We need 600,000 seals a year, one for each jaw of an outdoor cable connector that must hold 6 kV under water. Two of them face each other; depth zero is the plane where their pads first touch.

The jaw's face is 6 mm deep. It has two pockets, 41.9 × 8.5 mm at their floor 13 mm deep, centred 10.5 mm either side of an 8 mm bolt. In the middle of each stands a 2 mm blade, from 18 mm on the tap side of the bolt to 19.5 mm on the main side. Its teeth reach up to 2.9 mm deep at the tap and 3.7 mm at the main; its back lies below the pocket floor.

The cables run 14 mm either side of the bolt: tap 5 to 11 mm across, main 7 to 14 mm. For each the jaw has a groove that cuts across both pockets, centred at depth zero: 10.5 mm in radius for the tap, 11 mm for the main. The seal must close round them before the teeth are home, hide the teeth until then, screen the bolt from the cables, and stay in its jaw unaided. −45 to +55 °C.

EPDM stands weather and cold, and rubber moulding forms the two blind sheaths on steel cores. The sheaths are 1.8 mm wide, so they grip the 2 mm blades.

Each pad stands 6 mm proud of the jaw, with a hollow of 5.5 mm radius for the tap and 6.5 mm for the main. At least 0.8 mm of rubber covers the teeth. The cable therefore meets rubber first, and the teeth cut through it as the pad squeezes back.

The feet have 0.25 mm of play in their pockets. A bead round each, 0.85 mm high and near the floor, is squeezed by about 0.6 mm; it seals the pocket and holds the part in.

A 2 mm web joins the sheaths, so a jaw needs one seal. It carries an oval collar round the bolt, 1.1 mm thick and 0.5 mm prouder than the pads. It meets the opposite collar, and folds when thin cables let the jaws close further.

CAD program (build123d, mm):

```python
"""Seal."""

from math import radians, tan
from build123d import *

DRAFT = 0.6
FACE = 6  # the bodies' jaw faces
GROOVE_Y = 14
GROOVES = [(-GROOVE_Y, 10.5), (GROOVE_Y, 11)]  # tap, main: y and radius
FLOOR, BLADE_BACK = 13, 16.5  # the seals stand on the floor, the blades in slots below it
PAD_Z0, PAD_Z1, PAD_OUT = 6.5, 14.5, 22
FOOT_HALF = 20.7
FOOT = [(x, -FOOT_HALF, FOOT_HALF, PAD_Z0, PAD_Z1) for x in (FACE, FLOOR)]
PAD_FACE_HALF, BRIDGE, PAD_LAND, PAD_HEEL, PAD_RIM, PAD_STEP = 6.8, 4, 0.6, 8, 1, 0.3
BEAD_X, BEAD_LAND, BEAD_H = 11.6, 0.5, 0.85  # round each foot: it squeezes the rubber between blade and pocket wall by 15 to 30%, which seals the pocket and holds the seal in
SKIN, BLADE_GRIP = 0.8, 0.1  # the teeth lie under a skin, so the pads shut round the thinnest cables before the teeth are home
COLLAR_W, COLLAR_L, COLLAR_WALL, COLLAR_PROUD = 11.8, 25, 1.1, 0.5  # the two collars meet round the bolt on the thickest cables, and fold on thinner ones
WEB_HOLE, WEB_HOLE_BACK = 9, 11
JAWS = [(-GROOVE_Y, 5.5, 2.1), (GROOVE_Y, 6.5, 3.2)]  # tap, main: y, radius and depth of the pad's hollow
BLADE_T, BLADE_BRIDGE = 2, 6  # four bridges of 2 x 10.5 carry 1.8 A/mm2
BLADE_Z = (PAD_Z0 + PAD_Z1) / 2
TEETH = [[(6.1, 0), (2.6, 1.1), (BLADE_BRIDGE, 4)],
         [(7.3, 0), (3.6, 1.1), (6.8, 2.5), (3.45, 3.4), (BLADE_BRIDGE, 5.5)]]
BLADE_ENDS = -GROOVE_Y - TEETH[0][-1][1], GROOVE_Y + TEETH[1][-1][1]  # unequal: seal and blades seat only one way round
TIP_R, ROOT_R, BLADE_R = 0.25, 0.3, 0.5


def lean(depth):
    return depth * tan(radians(DRAFT))


def taper(ends, grown=(0, 0), radius=0):
    with BuildPart() as block:
        ConvexPolyhedron([(x, y, z) for (x, y0, y1, z0, z1), g in zip(ends, grown) for y in (y0 - g, y1 + g) for z in (z0 - g, z1 + g)])
        if radius:
            fillet(block.edges().group_by(Axis.X)[1], radius)
    return block.part


def blade_corners(gullets=True):
    """The blade's outline as (x, y, radius): a tooth set at each end of a bridge."""
    points = [(BLADE_BACK, BLADE_ENDS[0], BLADE_R)]
    for (centre, _, _), teeth in zip(JAWS, TEETH):
        half = [(x, y, TIP_R if i % 2 else ROOT_R) for i, (x, y) in enumerate(teeth)][0 if gullets else -2:]
        points += [(x, centre - y, r) for x, y, r in reversed(half) if y] + [(x, centre + y, r) for x, y, r in half]
    return points + [(BLADE_BACK, BLADE_ENDS[1], BLADE_R)]


def seal_outside():
    with BuildPart() as seal:
        with BuildSketch(Plane.XY.offset(PAD_Z0)):
            Polygon((BRIDGE, 0), (FLOOR, 0), (FLOOR, FOOT_HALF), (PAD_HEEL, FOOT_HALF), (FACE + PAD_LAND, PAD_OUT), (FACE, PAD_OUT),
                    (0, GROOVE_Y + PAD_FACE_HALF), (0, GROOVE_Y - PAD_FACE_HALF), (BRIDGE, GROOVE_Y - PAD_FACE_HALF - lean(BRIDGE)), align=None)
            mirror(about=Plane.XZ)
            for y, r, depth in JAWS:
                with Locations((depth - r, y)):
                    Circle(r, mode=Mode.SUBTRACT)
        extrude(amount=PAD_Z1 - PAD_Z0, dir=(0, 0, 1))
        with BuildSketch(Plane.XY.offset(PAD_Z1)):  # each pad's end lies a step below a rim that follows the groove
            for y, r in GROOVES:
                with Locations((0, y)):
                    Circle(r - PAD_RIM)
        extrude(amount=-PAD_STEP, mode=Mode.SUBTRACT)
        bead = [(x, *FOOT[0][1:]) for x in (BEAD_X - BEAD_LAND, BEAD_X, BEAD_X + BEAD_LAND, FLOOR)]  # its last flank leads it in
        add(taper(bead, (0, BEAD_H, BEAD_H, 0)))
        mirror(about=Plane.XY)
        with BuildSketch(Plane.YZ.offset(BRIDGE)):  # web between the two sheaths
            Rectangle(2 * PAD_FACE_HALF, 2 * PAD_Z0)
        extrude(amount=FACE - BRIDGE)
        with BuildSketch(Plane.YZ.offset(BRIDGE)):
            SlotOverall(COLLAR_L, COLLAR_W, rotation=90)
            SlotOverall(COLLAR_L - 2 * COLLAR_WALL, COLLAR_W - 2 * COLLAR_WALL, rotation=90, mode=Mode.SUBTRACT)
        extrude(amount=-BRIDGE - COLLAR_PROUD)
    return seal.part


with BuildPart() as seal:
    add(seal_outside())
    with BuildSketch(Plane.XY.offset(BLADE_Z), Plane.XY.offset(-BLADE_Z)):  # blind sheaths that grip the blades
        Polygon([(x, y) for x, y, _ in reversed(blade_corners(gullets=False))], align=None)
        for y, r, depth in JAWS:
            with Locations((depth - r, y)):
                Circle(r + SKIN, mode=Mode.SUBTRACT)
    extrude(amount=BLADE_T / 2 - BLADE_GRIP, both=True, mode=Mode.SUBTRACT)
    with Locations(Plane.YZ.offset((BRIDGE + FACE) / 2)):
        Cone(WEB_HOLE / 2, WEB_HOLE_BACK / 2, FACE - BRIDGE, mode=Mode.SUBTRACT)

result = seal.part
```
